A stacker's hollow forks each need a small wall just behind the tip, which holds a sensor that looks ahead for pallets and obstacles. 400 are needed a year, two for each truck.

Heights are measured down from the underside of the fork's top plate.
- The fork's two side plates are 146.9 mm apart inside.
- The sensor is an M12 × 1 threaded barrel on the fork's middle line, 13 mm down, pointing straight ahead. Its lock nut, 17 mm across flats, sits on the front of the wall.
- Nothing may hang lower than 29 mm, the fork's own depth just behind the wall, or it will catch on pallets.
- The wall stands 36 mm behind the tip of the top plate. The sensor's body needs free space behind it.

The wall carries only the sensor, but it takes knocks from pallet feet and swarf. Indoor use. The sensor must be replaceable from the front.

A sensor that unscrews from the front needs a thread in the wall itself, since a nut behind it could only be held from under the fork. That sets the thickness: 9.53 mm of S355 gives an M12 × 1 thread more than nine turns and shrugs off knocks.

The wall is 146.9 mm wide, so it closes the fork from side to side and is located by the side plates while it is welded under the top. It is 26.1 mm high, which keeps its lower edge 3 mm above the lowest line allowed. That height also puts the hole exactly in its middle, so the welder can't fit it upside down or back to front.

The outline and the core hole are laser cut from plate and only the thread is added. The piece is small enough to tumble, which rounds its edges for paint.

The model, in CadQuery:

```python
"""Fork nose. Closes the fork's tip; tapped M12 x 1 for its sensor.

z runs up from the floor with the forks lowered, so the top plate's underside lies at z = 82.06. The wall's front is at x = 0, and +x points to the fork's tip.
"""

import cadquery as cq

FORK_W = 185
FORK_TOP = 90
FORK_TOP_T = 7.94
FORK_SIDE_T = 19.05
FORK_NOSE_T = 9.53
FORK_EYE_Z = 69
FORK_UNDER = FORK_TOP - FORK_TOP_T

half = FORK_W / 2 - FORK_SIDE_T
nose = (
    cq.Workplane("YZ", origin=(0, 0, FORK_EYE_Z))
    .rect(2 * half, 2 * (FORK_UNDER - FORK_EYE_Z))
    .circle(12 / 2)
    .extrude(-FORK_NOSE_T)
)

result = nose
```
